Please design the cross member that closes the rear of a fork-truck hopper's base. Datum: its top surface, its rear face and the hopper's middle.

- Side rails: inner faces 1,266 mm apart; it joins both.
- Two fork pockets, 200 x 60 mm tube, butt against it from the front, centred 274.5 mm each side and 75 mm down. Forks enter through it and need 178 x 51 mm clear.
- Four chute ribs, 6.35 mm thick, at 156.8 and 392.2 mm each side. They hang 20 mm below the top up to 62 mm from the rear face. Behind that, their heels must rest on top, 25 to 55 mm from the rear face.
- Two side tubes meet its front edge 75 mm from the rear face.
- Caster wheels sweep 144 mm below the top.

The heels press with up to 4 kN in all; a latch near the middle pulls up with 3 kN. Outdoors, 600 a year.

One piece has to be a wall for the forks to pass through and a shelf for the ribs to land on, so I bend a channel from 6.35 mm plate. The web is 130 mm deep, which stays 14 mm above the caster wheels. The top flange reaches 75 mm forward to the side tubes, and a 45 mm lower flange stiffens the bottom edge.

The inside bend radius is 9.5 mm, tight for structural S355, so the plate is the cold-forming grade S355MC. Laser cutting and a press brake need no special tools.

The fork slots are 180 x 52 mm, with 3 mm corner radii that suit a fork with slightly rounded edges, and end 13 mm above the lower bend, in flat plate. Four notches, about 20 mm wide and 20 mm deep, let the ribs hang through with 7 mm to spare on each side and behind, and leave the shelf whole under the heels. The open section drains, so it can be hot-dip galvanized.

CAD program (CadQuery, mm):

```python
"""Rear member. A channel: its web hangs from y = 0, its flanges rise along z."""

import cadquery as cq

CASTER_H = 241.3
PAD_T = 4
RAIL_LEG = 102
RAIL_X = 633
RAIL_Z = CASTER_H + PAD_T
BASE_TOP, REAR_Y = RAIL_Z + RAIL_LEG, 70
MEMBER_T, MEMBER_R, MEMBER_FLANGE, REAR_H, REAR_LEDGE = 6.35, 9.5, 45, 130, 75
MEMBER_BEND = MEMBER_T + MEMBER_R
POCKET_W = 200
POCKET_H = 60
POCKET_X = 274.5
FORK_W = 180
FORK_H = 52
FLOOR_RISE = 6
FLOOR_Z = BASE_TOP + FLOOR_RISE
RIB_T = MEMBER_T
RIB_CLEAR = 7
RIB_END = 8
HINGE_DROP = 35
HINGE_Z = FLOOR_Z - HINGE_DROP
PIN_D = 24
WASHER_T = 4
SWING_CLEAR = 4
RECEIVER_T = 10
RIB_GAP = WASHER_T + 0.5  # between a chute rib and the hinge plate on the pocket's side
POCKET_Z = HINGE_Z - PIN_D / 2 - SWING_CLEAR - POCKET_H / 2
RIB_SPAN = POCKET_W + 2 * (RECEIVER_T + RIB_GAP) + RIB_T
RIB_XS = (POCKET_X - RIB_SPAN / 2, POCKET_X + RIB_SPAN / 2)

member = (
    cq.Workplane("YZ")
    .moveTo(0, REAR_LEDGE)
    .lineTo(0, MEMBER_BEND)
    .tangentArcPoint((-MEMBER_BEND, -MEMBER_BEND))
    .lineTo(MEMBER_BEND - REAR_H, 0)
    .tangentArcPoint((-MEMBER_BEND, MEMBER_BEND))
    .lineTo(-REAR_H, MEMBER_FLANGE)
    .lineTo(MEMBER_T - REAR_H, MEMBER_FLANGE)
    .lineTo(MEMBER_T - REAR_H, MEMBER_BEND)
    .tangentArcPoint((MEMBER_R, -MEMBER_R))
    .lineTo(-MEMBER_BEND, MEMBER_T)
    .tangentArcPoint((MEMBER_R, MEMBER_R))
    .lineTo(-MEMBER_T, REAR_LEDGE)
    .close()
    .extrude(RAIL_X, both=True)
)

# fork slots
fork_slots = (
    cq.Workplane("XY")
    .pushPoints([(s * POCKET_X, POCKET_Z - BASE_TOP) for s in (-1, 1)])
    .rect(FORK_W, FORK_H)
    .extrude(MEMBER_T)
    .edges("|Z")
    .fillet(3)
)

# notches for the floor ribs
notches = (
    cq.Workplane("XZ")
    .pushPoints([(s * x, REAR_LEDGE) for s in (-1, 1) for x in RIB_XS])
    .rect(RIB_T + 2 * RIB_CLEAR, 2 * (REAR_LEDGE - REAR_Y + RIB_END + RIB_CLEAR))
    .extrude(MEMBER_T)
    .edges("|Y")
    .fillet(5)
)

result = member.cut(fork_slots).cut(notches)
```
